Pilots tell the drone's tail from its nose by a glowing blue figure in the roof. One lamp on the circuit board has to light it.

Datum in mm: x from the middle, y toward the tail, z up from the ground.
- Lamp: at (0, 13), on a board whose top is at z 31.3.
- Fixing face: the flat underside of a roof pad at z 43.3, 7.5 wide, ending at y 19.5. A button's anchor takes it up to y 5.9.
- Opening in the pad: a stripe 2 wide from about y 7.5 to 18.1, pointed in front, with three barbs a side that reach x ±2.5, 3.2 apart, the middle one at y 13.
- The roof's outer face falls from z 45.1 to 44.6 along the figure.
- No load but handling.
- 300,000 a year.

The light has about 13 mm to travel from board to roof, and it crosses the gap through open air to a milky plate with the figure on top. A light-diffusing grade of blue PC gives the colour without a coloured lamp, and one injection moulding makes plate and figure together.

The plate is 7.1 x 12.6 mm and 1.1 thick. It gives the glue a flat face under the pad, and catches the lamp's light behind the whole figure. It starts at y 6.7, clear of the button's anchor.

The figure rises 1.5 mm from the plate, to z 44.8, so it ends within about 0.3 mm of the roof's surface. With 0.1 mm all round it drops into the opening and locates the piece.

A clear rod from lamp to plate, 2.6 mm thick, would make only the middle of the figure glow. Light that enters a rod's flat tip runs within 39° of its axis, so through the 2.6 mm of plate and figure it spreads at most 2.1 mm beyond the rod, to 3.4 mm from the middle; the figure reaches 5.4 mm forward and 5.0 mm aft. So there is no rod, and the milky PC scatters the light where it lands. An ordinary wide-angle lamp (120°) 10.9 mm below the plate lights the figure's front end (10.9² / (10.9² + 5.4²))² = 0.64 times as strongly as its middle, and the aft end a little more. The board's designer is asked for such a lamp.

The part in OpenSCAD (millimetres):

```openscad
// Light guide.

$fn = 96;
eps = 0.01;

STOUT = 1.1;

// tail light
LIGHT_Y = 13;
LIGHT_W = 1.8;
LIGHT_PITCH = 3.2;
LIGHT_BARB = 2.4;
LIGHT_PAD = [7.5, 13];
LIGHT_PAD_Z = 43.3;

// A symmetric outline from its right half, which starts on the axis.
function whole(half) = concat(
    half,
    [for (i = [len(half) - 1 : -1 : 1]) [-half[i][0], half[i][1]]]
);

// The tail light's outline: a stripe with three barbs a side.
module fishbone() {
    half = [
        [0, LIGHT_Y - 5.4],
        for (k = [0 : 2])
            let (y = LIGHT_Y + (k - 1) * LIGHT_PITCH)
            each [
                if (k > 0) [LIGHT_W / 2, y - 1.3],
                [LIGHT_BARB, y + 0.1],
                [LIGHT_BARB, y + 1.2],
                [LIGHT_W / 2, y + 0.2]
            ],
        [LIGHT_W / 2, LIGHT_Y + 5]
    ];
    polygon(whole(half));
}

module rounded_rectangle(size, r) {
    offset(r = r)
        square([size[0] - 2 * r, size[1] - 2 * r], center = true);
}

// Milky PC: it scatters the light that the board's lamp throws on the plate from below
module guide() {
    union() {
        translate([0, LIGHT_Y, LIGHT_PAD_Z - STOUT])
            linear_extrude(height = STOUT)
                rounded_rectangle([LIGHT_PAD[0] - 0.4, LIGHT_PAD[1] - 0.4], 1);
        translate([0, 0, LIGHT_PAD_Z - eps])
            linear_extrude(height = 1.5 + eps)
                fishbone();
    }
}

guide();
```
